A robot nods about one horizontal shaft. The shaft is fixed to the head's spine, runs in two bearings in the neck, and is driven at one end.

Positions along the shaft, from the middle of the spine:
- Spine: −4 to 4 mm, bore 14 mm, cross hole for a 3 mm spring pin at 0.
- Bearings: 12 × 21 × 5 mm, at −25 to −20 and 20 to 25 mm. Their outer rings are pressed in; the inner rings must slide on.
- Toothed pulley: 29 to 49.2 mm, bore 12 mm, keyway 4 mm; belt at 43 mm.
- A cover closes the space at 51 mm.

Loads: 3 N m, peak 5; belt pull up to 200 N; head about 25 N.
One shaft is needed.

The belt pulls outside the bearings, so bending there comes first. At the outer bearing's edge 200 N × 18 mm = 3.6 N m acts on a 12 mm shaft, about 21 N/mm². C45 steel has ample reserve, also beside the keyway.

Both ends are 11.99 mm, on which the inner rings slide. Shoulders at ±20 mm place them. In between, the spine's seat is 13.98 mm and ends at a 16 mm collar, so the spine goes on from the pulley's side and stops at −4 mm. A 3 mm cross hole takes the pin, which passes 5 / 0.014 = 357 N on each side at peak torque.

The shoulder at 20 mm is only 1 mm high, and the inner ring's own rounded corner can take up to 0.6 mm of that. A 0.5 mm chamfer, as on the shaft's ends, would leave a face of only 0.5 mm, which doesn't surely hold the bearing. This chamfer is therefore 0.2 mm, which leaves a face of 0.8 mm, so even beside the largest corner about 0.2 mm bears all round. It still leads the seat into the spine's bore.

The pulley's seat has a keyway for a 4 × 16 mm key and ends level with the pulley, 1.8 mm inside the cover.

It is turned from bar, the keyway is milled, and the whole is blackened.

The part in FreeCAD (millimetres):

```python
"""Tilt shaft."""

import FreeCAD as App
import Part
from FreeCAD import Vector

KEY_DEPTH = {2: (1.2, 1), 4: (2.5, 1.8), 5: (3, 2.3), 6: (3.5, 2.8)}  # DIN 6885, by the key's width: in the shaft, in the hub
LEAD = 0.5  # lead-in chamfer of bores and spigots
SHAFT_SEAT = 0.008
SLIDING_SEAT = 0.01


def chamfered(points):
    """An outline in the xz plane whose corners (radius, z, size) are chamfered."""
    out = []
    for before, here, after in zip([points[-1], *points], points, [*points[1:], points[0]]):
        corner = Vector(here[0], 0, here[1])
        if len(here) > 2:
            for p in (before, after):
                way = Vector(p[0], 0, p[1]) - corner
                way.normalize()
                out.append(corner + way * here[2])
        else:
            out.append(corner)
    return out


def turned(*points):
    """Revolves an outline of (radius, z) or (radius, z, chamfer) about z."""
    corners = chamfered(points)
    face = Part.Face(Part.makePolygon(corners + [corners[0]]))
    return face.revolve(Vector(0, 0, 0), Vector(0, 0, 1), 360)


def keyway(width, length, middle, floor):
    """The cutter of a keyway on the +y side of a shaft along z."""
    r = width / 2
    low, high = middle - length / 2, middle + length / 2
    a, b = Vector(-r, floor, low + r), Vector(r, floor, low + r)
    c, d = Vector(r, floor, high - r), Vector(-r, floor, high - r)
    slot = Part.Wire([
        Part.Arc(a, Vector(0, floor, low), b).toShape(),
        Part.LineSegment(b, c).toShape(),
        Part.Arc(c, Vector(0, floor, high), d).toShape(),
        Part.LineSegment(d, a).toShape(),
    ])
    return Part.Face(slot).extrude(Vector(0, width, 0))


BEARINGS = {688: (8, 16, 5), 6801: (12, 21, 5), 6804: (20, 32, 7), 6806: (30, 42, 7), 6004: (20, 42, 12)}


def journal(number, tight=True):
    """Radius of the shaft under a bearing."""
    return (BEARINGS[number][0] + (SHAFT_SEAT if tight else -SLIDING_SEAT)) / 2


HTD = {3: dict(teeth=85, width=9, face=10.3, flange=1.2, hub=7.5, line=0.381, back=0.8, tooth=1.15, hubs=(18, 38), screws=(3, 4)),
       5: dict(teeth=80, width=15, face=17, flange=1.5, hub=10, line=0.572, back=1.2, tooth=2.05, hubs=(26, 40), screws=(4, 5))}


def pulley_length(pitch):
    return HTD[pitch]["hub"] + HTD[pitch]["face"] + 2 * HTD[pitch]["flange"]


SMALL_PLATE_T = 4
NECK_CHEEK_X = 20
NECK_CHEEK_T = 8
TILT_SHAFT_D = 12
SMALL_PULLEY_GAP = 5
NECK_KEY = (4, 16)
TILT_MOTOR_X = NECK_CHEEK_X + NECK_CHEEK_T - SMALL_PLATE_T
TILT_KEY = (*NECK_KEY, TILT_MOTOR_X + SMALL_PULLEY_GAP + pulley_length(3) / 2, TILT_SHAFT_D / 2 - KEY_DEPTH[NECK_KEY[0]][0])
SPINE_T = 8
SHOULDER_EDGE = 0.2  # chamfer of the low shoulder at the pulley's end; a larger one leaves the bearing's inner ring too little face


def make_tilt_shaft():
    end, r = TILT_MOTOR_X + SMALL_PULLEY_GAP + pulley_length(3), journal(6801, tight=False)
    shaft = turned(
        (0, -NECK_CHEEK_X - 6),
        (r, -NECK_CHEEK_X - 6, LEAD),
        (r, -NECK_CHEEK_X),
        (7, -NECK_CHEEK_X),
        (8, -NECK_CHEEK_X + 1),
        (8, -SPINE_T / 2),
        (6.99, -SPINE_T / 2),
        (6.99, NECK_CHEEK_X, SHOULDER_EDGE),
        (r, NECK_CHEEK_X),
        (r, end, LEAD),
        (0, end),
    )
    shaft = shaft.cut(Part.makeCylinder(3 / 2, 14, Vector(7, 0, 0), Vector(-1, 0, 0)))
    return shaft.cut(keyway(*TILT_KEY))


result = make_tilt_shaft()
Part.show(result)
```
